The motor housing of a small vertical axis has an open window over its coupling, which turns at 3,000 rpm, and a cover must keep fingers and chips out yet come off whenever the coupling is tightened. The housing is 44 mm wide and 45 mm high from its mounting face, with a recess 46 mm long round both flanks and the top, where it measures 42 mm across and 43 mm high with square edges; an M3 thread lies in each flank, midway along the recess and 19 mm up. A rating plate of 43 x 22 mm is to be bonded to one flank above the screw. Nothing loads the cover but a hand, and 200 are needed a year.

A U of thin sheet covers the top and both flanks in one piece, so it is cut by laser and bent twice, with no tooling. 5052-H32 bends without cracking at a 1 mm inside radius, and is anodised black.

The sheet is 1 mm thick. It fills the recess flush with the housing, 44 mm wide and 45 mm high over its outside. Its top lies 1 mm above the recess's flat, which gives the inside of the bends room over the housing's square edges.

It is 45.7 mm long, 0.15 mm short of the recess at each end. The legs run down to the mounting face, and each has one 3.4 mm hole, 19 mm up. Two screws are enough for a cover that carries nothing, and the flank above them is left plain for the plate. An M3 button head, 5.7 mm across, reaches up to 21.85 mm, and the bend, 2 mm in radius outside, begins at 43 mm, which leaves 21.15 mm of flat for a plate of 22 mm. The plate lies flat all the same, since the bend curves away from it. Bonded with its middle 33 mm up, it clears the head by 0.15 mm, and its top edge stands 1 mm over the bend, with a gap of 2 - √(2² - 1²) = 0.27 mm under it.

The part in CadQuery (millimetres):

```python
"""Z housing cover."""

import cadquery as cq

CLEAR = {2: 2.4, 2.5: 2.9, 3: 3.4, 4: 4.5, 5: 5.5}  # ISO 273 medium holes
HOUSING_L = 67
FLANGE_T = 10
PLATE_T = 11
PANEL_T, PANEL_R = 1, 1
PANEL_L = HOUSING_L - FLANGE_T - PLATE_T

width, axis, housing = 44, 23, 45
length = PANEL_L - 0.3

inside = (
    cq.Workplane("XY")
    .box(length, width - 2 * PANEL_T, housing - PANEL_T, centered=(True, True, False))
    .edges("|X and >Z")
    .fillet(PANEL_R)
)
screw_holes = (
    cq.Workplane("XZ", origin=(0, 0, axis - 4))
    .circle(CLEAR[3] / 2)
    .extrude(width, both=True)
)

result = (
    cq.Workplane("XY")
    .box(length, width, housing, centered=(True, True, False))
    .edges("|X and >Z")
    .fillet(PANEL_R + PANEL_T)
    .cut(inside)
    .cut(screw_holes)
)
```
